A robotic mower drives nose first onto its dock's pole, and two of these contacts take 21 V at 3 A from the pole's flanks. Take the fixing hole's axis and the top of its boss as datum: the pole's flank passes 7 mm to the side, its live plate lies 12 to 20 mm up, and it should be pressed with 2 to 4 N. The pole may arrive 4 mm off line. The boss has a pilot for a 2.9 mm tapping screw, which also holds a cable's ring terminal, and a fence stands 4.15 mm from the axis on the pole's entry side. A round pillar, 10 mm across, stands behind the contact with its near side 8.8 mm from the axis. The trough is open to rain and clippings. We need 60,000 a year, left and right together.

The contact has to be spring and conductor in one, in the wet, so I stamp it from 0.4 mm phosphor bronze and nickel plate it. It is an L: a foot under the screw and an upright 26 mm high. The upright's face stands 6.5 mm from the hole, so a pole at 7 mm pushes it 0.5 mm aside. Below 8 mm the upright is a plain strip 8 mm wide, and this does most of the bending. Once pushed, the upright leans back and meets only the live plate's lower edge, 12 mm up. In 0.5 mm bronze, flexing of the strip alone would give about 9 N there; the foot gives too and lowers that to about 5 N, which is still over the 4 N allowed. Stiffness goes with the cube of the thickness, so 0.4 mm brings it to 5 x 0.8 x 0.8 x 0.8, or about 2.5 N. The force is still to be measured. The pillar stops the upright after 1.9 mm.

Above 8 mm the face is 10 mm wide with a wing on each edge, 8 mm long and bent back 40 degrees. Each wing catches a pole up to 4.6 mm off line. That alone doesn't centre it: each face reaches only 0.5 mm past the flank, so a pole that rests further off line than that leaves the far contact, and the mower doesn't charge. So I ask the dock's designer for a pole that gives 4 mm each way and springs back to the middle, and that takes no more than 0.5 N to hold 4 mm aside. The two contacts then centre it between them, and share that 0.5 N: one presses with about 2.75 N and the other with 2.25 N. Without the spring, a pole left 4 mm to one side could be 8 mm off line at the next docking, and miss the wing. Because the wings are alike, the same piece turned round serves the other side. The foot is 8 mm wide, which leaves 0.15 mm to the fence, so it can't turn as the screw is tightened.

The part in CadQuery (millimetres):

```python
"""Charging contact. A bent strip, about its screw hole, with the foot's underside on z = 0. Its two wings are alike, so that one piece serves both sides."""

import math
import cadquery as cq


def polar(r, angle):
    return r * math.cos(math.radians(angle)), r * math.sin(math.radians(angle))


CONTACT_SCREW = (9, -333)
CONTACT_X = 15.5
CONTACT = (0.4, 8, 26)  # thickness, width, height; 0.5 thick would press the pole too hard
CONTACT_REACH, CONTACT_HEEL, CONTACT_BEND, CONTACT_CORNER = CONTACT_X - CONTACT_SCREW[0], 4, 1, 1.5
CONTACT_FACE, WING, WING_ANGLE, WING_Z = 10, 8, 40, 8  # the flat between the two wings, which lead the pole in

thick, width, height = CONTACT
x, r, half = CONTACT_REACH, CONTACT_BEND, CONTACT_FACE / 2
(along, out), (cos, sin) = polar(WING, WING_ANGLE), polar(thick, WING_ANGLE)
inner = half - thick * math.tan(math.radians(WING_ANGLE / 2))
middle = (WING_Z + height) / 2

# The inside of each bend is rounded first, as the outer round would cut through its sharp corner
strip = (
    cq.Workplane("XZ")
    .polyline([(-CONTACT_HEEL, 0), (x + thick, 0), (x + thick, height), (x, height), (x, thick), (-CONTACT_HEEL, thick)])
    .close()
    .extrude(width / 2, both=True)
    .edges(cq.selectors.NearestToPointSelector((x, 0, thick)))
    .fillet(r)
    .edges(cq.selectors.NearestToPointSelector((x + thick, 0, 0)))
    .fillet(r + thick)
)

wing = (
    cq.Workplane("XY", origin=(0, 0, WING_Z))
    .polyline([(x, 0), (x, half), (x + out, half + along), (x + out + cos, half + along - sin), (x + thick, inner), (x + thick, 0)])
    .close()
    .extrude(height - WING_Z)
    .edges(cq.selectors.NearestToPointSelector((x + thick, inner, middle)))
    .fillet(r)
    .edges(cq.selectors.NearestToPointSelector((x, half, middle)))
    .fillet(r + thick)
)

contact = strip.union(wing).union(wing.mirror("XZ"))
contact = (
    contact.edges()
    .filter(lambda e: abs(e.Length() - thick) < 1e-3 and (abs(e.Center().y) > half + along - 1 or e.Center().x < 1 - CONTACT_HEEL))
    .fillet(CONTACT_CORNER)
)
contact = contact.cut(cq.Workplane("XY", origin=(0, 0, -1)).circle(3.2 / 2).extrude(2))

result = contact
```
